A pump's inlet valve is a loose disc that opens and shuts on the front face of a moving plunger. This part guides the disc, limits its lift and passes the nut's clamp force to the plunger.

- Datum: the plunger's front face. A 6 mm stem stands out of it, with a cotter hole at 17 mm.
- Disc: 8.2 mm hole, 1.8 mm thick. It should lift 1.5 to 2 mm.
- A light spring, 11.4 mm inside, pushes the disc shut from the washer.
- Washer: 1.5 mm thick, 14 mm outside. Behind it is a slotted nut whose slots suit a cotter 6.5 mm above its base.
- Clamp force about 4.2 kN.
- Water up to 60 °C, 3,200 strokes a minute.
- 12,000 a year.

The cotter hole fixes the length: 17 less 6.5 for the nut and 1.5 for the washer leaves 9 mm.

I turn it from 304 stainless bar in two diameters. The first 3.4 mm are 8 mm in diameter and guide the disc with 0.2 mm of play. Then a shoulder of 10.8 mm stops it, so the lift is 3.4 - 1.8 = 1.6 mm. The same 10.8 mm keeps the spring central with 0.3 mm to spare all round.

The bore is 6.1 mm for the 6 mm stem. That leaves a thin ring against the plunger, 21 mm², which carries 4,200 / 21 = 200 MPa. This is close to the yield of annealed 304, so the bar should be cold drawn and the nut tightened by torque wrench.

CAD program (FreeCAD, mm):

```python
"""Inlet spacer."""

import FreeCAD as App
import Part
from FreeCAD import Vector

STEM_D = 6
DISC_T = 1.8
SPACER_D = 8
SPACER_L = 9
INLET_LIFT = 1.6

flange_z = DISC_T + INLET_LIFT

spacer = Part.makeCylinder(SPACER_D / 2, flange_z)
flange = Part.makeCylinder(10.8 / 2, SPACER_L - flange_z, Vector(0, 0, flange_z))
bore = Part.makeCylinder((STEM_D + 0.1) / 2, SPACER_L + 2, Vector(0, 0, -1))

result = spacer.fuse(flange).cut(bore)
Part.show(result)
```
